The palm of an artificial hand is open at the back, so that its circuit board can be reached. This cover closes it. Ten a year, used indoors.

Datum: the wrist's axis; heights from the palm's wrist end.

- The opening runs from 20 to 83 mm. The cover meets the frame on a plane 3.6 mm behind the axis.
- Outline to continue: at the bottom a circle of 27 mm radius; at the top 46 mm to the thumb side, 44 mm to the other, and 24 mm back.
- Three 2.9 mm tapping screws come through the frame and stand 7.8 mm past the plane: 31 mm thumbward at height 62, and 33 and 19 mm to the other side at 75 and 27.
- A 46 mm square board, centred at height 57, reaches 15 mm back with its plugs.
- A clear skin, 1.2 mm thick, lies on the outline. The cover shows through and should read as the back of a hand.
- Visitors press it with 4 N.

Seen through a clear skin, a smooth lid would look like a lid. So five ridges fan out from wrist to knuckles, with hollows up to 1.6 mm deep between them. The ridges keep to the given outline and bear the skin. The hollows die out toward both ends, where the shell has to meet the frame's plain edge.

The inner face is smooth and set in further where the hollows are deep. That leaves a wall of about 3.3 mm under the ridges and 1.7 mm in the hollows, and room for the board's plugs.

The surface is curved both ways and only ten are made, so it is printed in PA12. It stands upright in the printer, and the layers run across the ridges. Three bosses of 7 mm, with 2.2 mm pilots, take the screws from the palm side, so no head shows on the back. A gap of 0.15 mm at each end lets the shell drop in.

The part in build123d (millimetres):

```python
"""Back shell."""

import math
from bisect import bisect
from collections import namedtuple
from functools import cache
from itertools import accumulate
from build123d import *

GAP = 0.15                          # between printed pieces that don't move
FAR = 60                            # length of cuts that run right out of a piece
Screw = namedtuple("Screw", "name d length head_d head_h pilot clear")
LARGE = Screw("TAPPING 2.9x9.5", 2.9, 9.5, 5.5, 2.4, 2.2, 3.3)
BOSS_D = 7
PALM_ROWS = (
    (0, -27, 27, -27, 27, 0, 2, 2, 0),
    (9, -27, 27, -27, 27, 0, 2, 2, 0),
    (20, -27, 27, -27, 27, 0, 2, 2, 0),
    (31, -29, 29, -26.5, 25, -1, 2, 2.1, 1),
    (43, -32, 33.5, -26, 20, -2, 2.1, 2.4, 6),
    (55, -35.5, 39, -26, 15, -3, 2.1, 3, 10),
    (68, -40, 43.5, -25, 12, -3, 2.2, 3.2, 10.5),
    (80, -45, 44.5, -24, 11, -3, 2.3, 3.5, 10.5),
    (92, -47, 44, -22.5, 11, -3, 2.5, 4, 7.5),
    (104, -46, 44, -21, 10, -3, 2.7, 4, 4),
    (122, -41, 43, -18.5, 7, -3, 2.7, 4, 3),
)
CUP_W = 28                          # half width of the palm's hollow
PALM_WALL, PARTING_Y = 2.2, -3.6
BAND_H, SHELL_TOP = 20, 83                          # the back shell lies between wrist band and knuckle bar
RIDGES = ((-58, -50), (-18, -18), (14, 16), (38, 33), (64, 58))   # degrees from the middle of the back, at the wrist and at the knuckles
FACET_DEPTH, FACET = 1.6, (0, 0.7, 0.95, 1, 1, 1, 0.95, 0.7, 0)    # the hollow between two ridges
SHELL_SCREWS = ((-31, 62), (33, 75), (19, 27))


def sin(degrees):
    return math.sin(math.radians(degrees))


def cos(degrees):
    return math.cos(math.radians(degrees))


def blend(rows, run, s):
    """The row at s, on curves that pass through the rows (which stand at run) and never overshoot them."""
    def rate(k):
        return [(b - a) / (run[k + 1] - run[k]) for a, b in zip(rows[k], rows[k + 1])]

    def slope(k):
        before, after = rate(max(k - 1, 0)), rate(min(k, len(rows) - 2))
        return [2 * p * q / (p + q) if p * q > 0 else 0 for p, q in zip(before, after)]

    k = min(max(bisect(run, s) - 1, 0), len(rows) - 2)
    h = run[k + 1] - run[k]
    t = (s - run[k]) / h
    return tuple((1 + 2 * t) * (1 - t) ** 2 * a + t * (1 - t) ** 2 * h * p + t * t * (3 - 2 * t) * b + t * t * (t - 1) * h * q
                 for a, b, p, q in zip(rows[k], rows[k + 1], slope(k), slope(k + 1)))


def row_at(rows, z):
    return blend(rows, [row[0] for row in rows], z)


def girth_point(row, angle, grow=0):
    """The point of a row's outline at an angle from the middle of the back toward +x."""
    z, left, right, back, front, mid, n_back, n_front, cup = row
    u, v = sin(angle), -cos(angle)
    n, depth = (n_front, front - mid) if v > 0 else (n_back, mid - back)
    r = (abs(u) ** n + abs(v) ** n) ** (-1 / n)
    x = (left + right) / 2 + ((right - left) / 2 + grow) * r * u
    hollow = cup * math.exp(-(x / CUP_W) ** 2) * max(v, 0) ** 2
    return Vector(x, mid + (depth + grow) * r * v - hollow, z)


def girth(row, grow=0, count=24):
    points = [girth_point(row, 180 + 360 * k / count, grow) for k in range(count)]
    return Wire([Edge.make_spline(points, periodic=True, parameters=list(range(count + 1)))])


@cache
def body(rows, grow=0, count=18):
    """A smooth solid along z through the rows, lofted at even steps; grow swells it all round."""
    run = [0, *accumulate(math.hypot(b[0] - a[0], max(abs(q - p) for p, q in zip(a[1:5], b[1:5]))) for a, b in zip(rows, rows[1:]))]
    return Solid.make_loft([girth(blend(rows, run, run[-1] * k / (count - 1)), grow) for k in range(count)])


def slab(x=(-2 * FAR, 2 * FAR), y=(-2 * FAR, 2 * FAR), z=(-2 * FAR, 3 * FAR)):
    return Solid.make_box(x[1] - x[0], y[1] - y[0], z[1] - z[0], Plane((x[0], y[0], z[0])))


def rod(a, b, d, before=0, beyond=0):
    """A cylinder from a to b, lengthened at either end."""
    a, way = Vector(a), Vector(b) - Vector(a)
    return Solid.make_cylinder(d / 2, way.length + before + beyond, Plane(a - way.normalized() * before, z_dir=way))


def shell_section(z):
    """The back shell across the hand: hollow facets between the ridges, which die out toward both ends."""
    row, share, edge = row_at(PALM_ROWS, z), (z - BAND_H) / (SHELL_TOP - BAND_H), 100
    depth = FACET_DEPTH * sin(180 * share ** 1.3) ** 0.6
    bounds = (-edge, *(low + (high - low) * share for low, high in RIDGES), edge)
    edges = []
    for a, b in zip(bounds, bounds[1:]):
        hollow = depth * (0.3 if edge in (-a, b) else 1)
        points = [girth_point(row, a + (b - a) * k / (len(FACET) - 1), -hollow * sunk) for k, sunk in enumerate(FACET)]
        edges.append(Edge.make_spline(points, parameters=list(range(len(points)))))
    inner = [girth_point(row, angle, -PALM_WALL - depth * 0.7) for angle in range(edge, -edge - 1, -10)]
    return Wire([*edges, Edge.make_line(edges[-1] @ 1, inner[0]), Edge.make_spline(inner, parameters=list(range(len(inner)))), Edge.make_line(inner[-1], edges[0] @ 0)])


low, high, count = BAND_H + GAP, SHELL_TOP - GAP, 10
with BuildPart() as bosses:
    add([rod((x, PARTING_Y, z), (x, -FAR, z), BOSS_D) for x, z in SHELL_SCREWS])
    add(body(PALM_ROWS, 0.2 - PALM_WALL), mode=Mode.INTERSECT)
    add([rod((x, 0, z), (x, PARTING_Y - LARGE.length, z), LARGE.pilot) for x, z in SHELL_SCREWS], mode=Mode.SUBTRACT)
with BuildPart() as part:
    add(Solid.make_loft([shell_section(low + (high - low) * k / (count - 1)) for k in range(count)]))
    add(slab(y=(PARTING_Y, FAR)), mode=Mode.SUBTRACT)
    add(bosses.part)

result = part.part
```
